This is the lower half of a drone's plug-in battery, 50,000 a year. Measure x aft from the power button's axis, y from the centreline and z from the ground. It holds three pouch cells, each 74 × 35 × 9.2 mm and 52 g, stacked flat and centred at x = 14.5, and enters a well that spans x = −25.1 to 61.0 and y = ±20.4, measured at its floor, z = 33.2. Its rim rests on the aircraft's side walls at z = 56.8 and meets a lid of flame-rated PC-ABS at z = 58, which is joined for good. A circuit board lies with its underside at z = 66.3. A 5.6 × 23 mm socket stands at x = 56, with screw ears at y = ±14, 4.5 mm above the tub's floor, and mates from below. At x = 34 on each side, a 15 mm latch pad slides 1.5 mm inward on the rim against a spring of up to 4.6 N; its 8 mm hook passes down through the rim, and barbs at its ends need a stop.

The tub must contain lithium cells and join a PC-ABS lid permanently, so it is moulded in the same flame-rated PC-ABS, which can be welded to it. The mould parts on the rim, and 0.6° of draft lets the deep box release.

Walls of 1.1 mm leave about 1.5 mm beside the cells. The lower edges are chamfered, so the pack finds its well by feel.

The rim is a 1.2 mm flange, which fills the height between the aircraft's side walls and the lid. Each latch gets a slot for its hook, an upright tab that seats its spring, and two posts that catch its barbs. Tongues inside the rim locate the lid for welding. On a flat rim an ultrasonic weld would hold poorly, as nothing would start the melt. So a pointed ridge, 0.3 mm high and 0.6 mm wide, runs under the middle of the lid's 1.2 mm wall, with gaps at the latches and at the front notch, and breaks of 3 mm or less at the corners. Spread across that wall, its melt is less than 0.1 mm thick, so the lid still closes.

Four slim ribs rise from the side walls to z = 66.3 and carry the board clear of the cells, so no screw stands above a pouch. They come within 0.4 mm of the cells' sides, and the front tongue within 0.2 mm of their ends. A crash could press square edges into a pouch, so the edges that face the cells are rounded to at least 0.3 mm. The tongue's top edge is rounded too, as it ends beside the top cell. Two bosses take the socket's screws, and an opening in the floor lets the mating contacts in.

The model, in FreeCAD:

```python
"""Battery tub."""

import math
import FreeCAD as App
import Part
from FreeCAD import Vector

WALL = 1.2
RIB = 1.0
RIB_DRAFT = 0.6
SHUT_OFF = 3  # a window's edges lean so much where a mould's halves meet beside them
PILOT, BOSS_D = 1.35, 3.6  # for thread-forming screws of 1.7
SPLIT_Z = 58
TOP_Z = 73
PLAN = [(-95.6, 0, 166), (-92.7, 29.2, 18), (-68.7, 37, 215), (-30.4, 44.6, 33), (9, 25.2, 27), (61.5, 25, 255), (88.4, 21.2, 11), (91.2, 0, 90)]  # half plan at the split: x, y, radius
LID = [(-25.4, 20.9, 4), (10.8, 23.9, 0), (10.8, 40, 0), (61.3, 40, 0)]  # half plan of the seam
SEAM = 0.4
LID_GATE_W = 4  # the lid's gate, which lies in a notch of the tub's flange
LATCH_X = 34
LATCH_L = 15
LATCH_H = 5.2
LATCH_Y, LATCH_T, LATCH_TRAVEL = 22.1, 1.3, 1.5
HOOK_L = 8
CHEEK_L = 2.6
BARB_L = 1.4
BARB_T = 1.2
LATCH_PLAY = 0.1
TUB_X0, TUB_X1, TUB_W, TUB_Z, TUB_WALL, TUB_CHAMFER = -24.7, 60.6, 40.8, 33.6, 1.1, 1.3
LEDGE_XS, LEDGE_Y, LEDGE_W = (-3, 50), 18.8, 1.8  # ribs in the tub that carry the board
CELL_EDGE = 0.3  # radius of the edges that face the cells
WELD_H, WELD_W = 0.3, 0.6  # the pointed ridge on the rim, which melts into the lid's wall
# Its straight lengths, under the middle of that wall: x, y of both ends. They leave room for the latches
WELD_LINES = [(-24.74, -18.3, -24.74, 18.3), (60.64, -23.5, 60.64, 23.5),
              *[(x0, side * y0, x1, side * y1) for x0, y0, x1, y1 in ((-22.7, 20.47, 11, 23.26), (11.5, 24.55, 25.5, 24.55), (42.5, 24.5, 59.5, 24)) for side in (1, -1)]]
PLUG_X = 56
PLUG_L = 5.6
PLUG_W = 23
SOCKET_EAR_Y, SOCKET_EAR_Z = 14, 4.5  # two screws hold the socket down
BOARD_Z = 66.3


def tan(degrees):
    return math.tan(math.radians(degrees))


def pairs(points):
    """Each point, and its twin on the left side."""
    return [(x, side * y, *rest) for x, y, *rest in points for side in (1, -1)]


def outline(points, z, grow=0):
    """A closed wire at height z through corners (x, y) or (x, y, radius), grown by so much all round."""
    if sum(a[0] * b[1] - a[1] * b[0] for a, b in zip(points, points[1:] + points[:1])) < 0:
        points = points[::-1]
    corners = [Vector(p[0], p[1], z) for p in points]
    stops = []  # a sharp corner, or the start, middle and end of a round one
    for i, corner in enumerate(corners):
        before = (corner - corners[i - 1]).normalize()
        after = (corners[(i + 1) % len(corners)] - corner).normalize()
        turn = math.atan2(before.cross(after).z, before.dot(after))
        corner = corner + (before - after) * (grow / math.sin(turn))
        radius = points[i][2] if len(points[i]) > 2 else 0
        if radius:
            radius += math.copysign(grow, grow * turn)
            reach = radius * math.tan(abs(turn) / 2)
            middle = corner + (after - before).normalize() * (radius / math.cos(turn / 2) - radius)
            stops.append([corner - before * reach, middle, corner + after * reach])
        else:
            stops.append([corner])
    edges = []
    for stop, following in zip(stops, stops[1:] + stops[:1]):
        if len(stop) == 3:
            edges.append(Part.Arc(*stop).toShape())
        edges.append(Part.LineSegment(stop[-1], following[0]).toShape())
    return Part.Wire(edges)


def symmetric(half):
    return half + [(x, -y, *radius) for x, y, *radius in reversed(half) if y]


def oblong(x, y, length, width, radius=0):
    return [(x + i * length / 2, y + j * width / 2, radius) for i, j in ((-1, -1), (1, -1), (1, 1), (-1, 1))]


def slab(points, z0, z1, taper=0, grow=0):
    """The outline at height z0, drawn out to z1. Its sides lean in by taper degrees, or out if that is negative."""
    start = outline(points, z0, grow)
    if not taper:
        return Part.Face(start).extrude(Vector(0, 0, z1 - z0))
    return Part.makeLoft([start, outline(points, z1, grow - abs(z1 - z0) * tan(taper))], True, True)


def post(x, y, z0, z1, d, taper):
    """A round post, d across at z0."""
    height = abs(z1 - z0)
    return Part.makeCone(d / 2, d / 2 - height * tan(taper), height, Vector(x, y, z0), Vector(0, 0, z1 - z0))


def boss(x, y, tip, root):
    return post(x, y, tip, root, BOSS_D, -RIB_DRAFT)


def pilot(x, y, tip, depth):
    """The hole that a screw forms its thread in; depth is negative downward."""
    return post(x, y, tip, tip + depth, PILOT + 0.05, RIB_DRAFT)


def lid_prism(inset):
    """The battery's outline, inset from the seam at the top of the back."""
    return slab(symmetric(LID), SPLIT_Z - 2, TOP_Z + 1, 0.55, (TOP_Z - SPLIT_Z + 2) * tan(0.55) - inset)


LATCH_Z = SPLIT_Z + LATCH_PLAY
LATCH_SEAT = LATCH_Y - LATCH_TRAVEL
SOCKET_SCREWS = pairs([(PLUG_X, SOCKET_EAR_Y)])


def tub_skin(inset=0):
    """Its lower edges are chamfered, to find the well."""
    knee = TUB_Z + TUB_CHAMFER + inset / 3
    top = SPLIT_Z + inset / 10

    def plan(less):
        return oblong((TUB_X0 + TUB_X1) / 2, 0, TUB_X1 - TUB_X0 - 2 * less, TUB_W - 2 * less, 3.4 - less)

    upper = slab(plan(inset), top, knee, RIB_DRAFT)
    lower = slab(plan(inset + (top - knee) * tan(RIB_DRAFT)), knee, TUB_Z + inset, 40)
    return upper.fuse(lower).removeSplitter()


def gate_relief():
    """A notch in the tub's flange clears the gate under the lid's front wall. The front tongue shuts it from within."""
    return slab(oblong(TUB_X0 - 1, 0, 3, LID_GATE_W + 2), SPLIT_Z - WALL, SPLIT_Z + 0.5, -SHUT_OFF)


def weld_ridge(x0, y0, x1, y1):
    """One length of the ridge that starts the weld."""
    start, run = Vector(x0, y0, SPLIT_Z), Vector(x1 - x0, y1 - y0, 0)
    side = Vector(-run.y, run.x, 0).normalize() * (WELD_W / 2)
    profile = Part.makePolygon([start - side, start + side, start + Vector(0, 0, WELD_H), start - side])
    return Part.Face(profile).extrude(run)


def board_rib(x, y):
    """It carries the board. Its two edges toward the cells are rounded."""
    half = math.copysign(LEDGE_W / 2 - 0.2, y)
    plan = [(x - RIB / 2, y + half), (x - RIB / 2, y - half, CELL_EDGE), (x + RIB / 2, y - half, CELL_EDGE), (x + RIB / 2, y + half)]
    return slab(plan, BOARD_Z, TUB_Z + TUB_WALL - 0.5, -RIB_DRAFT)


def front_tongue():
    """Its face toward the cells has rounded edges, except at the floor."""
    tongue = slab(oblong(TUB_X0 + TUB_WALL + 0.1, 0, RIB, 16), SPLIT_Z + 1.5, TUB_Z + TUB_WALL, -RIB_DRAFT)
    face = max(tongue.Faces, key=lambda f: f.CenterOfMass.x)
    return tongue.makeFillet(CELL_EDGE, sorted(face.Edges, key=lambda e: e.CenterOfMass.z)[1:])


floor, barb = TUB_Z + TUB_WALL, LATCH_Y - CHEEK_L + BARB_T

flange = slab(symmetric(PLAN), SPLIT_Z, SPLIT_Z - WALL).common(lid_prism(SEAM / 2))
tub = flange.fuse(tub_skin()).removeSplitter().cut(tub_skin(TUB_WALL))

room = tub_skin(TUB_WALL / 2).fuse(slab(symmetric(PLAN), SPLIT_Z, TOP_Z))
added = [board_rib(x, y).common(room) for x, y in pairs([(x, LEDGE_Y + 0.1) for x in LEDGE_XS])]
# Tabs that seat the latch springs, posts that guide and stop the latches, and tongues that locate the lid for welding
added += [slab(oblong(x, y, LATCH_L - 5, WALL), SPLIT_Z, LATCH_Z + LATCH_H, RIB_DRAFT) for x, y in pairs([(LATCH_X, LATCH_SEAT - WALL / 2)])]
added += [slab(oblong(x, y, BARB_L, BARB_L), SPLIT_Z, LATCH_Z + LATCH_H, RIB_DRAFT)
          for way in (1, -1) for x, y in pairs([(LATCH_X + way * ((LATCH_L + BARB_L) / 2 + 0.15), barb + BARB_L / 2)])]
added += [slab(oblong(x, y, 6, RIB), SPLIT_Z, SPLIT_Z + 1.5) for x, y in pairs([(18, 23.2), (50, 22.85)])]
added += [front_tongue()]
added += [slab(oblong(x, y, RIB, 3), SPLIT_Z + 1.5, floor, -RIB_DRAFT) for x, y in pairs([(TUB_X1 - TUB_WALL - 0.1, 14.5)])]
# The ridge for the weld; the gate's notch interrupts it at the front
added += [weld_ridge(*ends) for ends in WELD_LINES]
# Slots for the latches; bosses and opening for the socket
slot = LATCH_TRAVEL + LATCH_T + 0.15
removed = [slab(oblong(x, y, HOOK_L + 0.4, slot), SPLIT_Z - WALL, SPLIT_Z) for x, y in pairs([(LATCH_X, LATCH_SEAT + slot / 2)])]
added += [boss(x, y, floor + SOCKET_EAR_Z, floor - 0.5) for x, y in SOCKET_SCREWS]
removed += [pilot(x, y, floor + SOCKET_EAR_Z, -SOCKET_EAR_Z) for x, y in SOCKET_SCREWS]
removed += [slab(oblong(PLUG_X, 0, PLUG_L - 1, PLUG_W - 2.5), TUB_Z, floor)]
removed += [gate_relief()]

tub = tub.multiFuse(added).removeSplitter()
for tool in removed:
    tub = tub.cut(tool)

result = tub.removeSplitter()
Part.show(result)
```
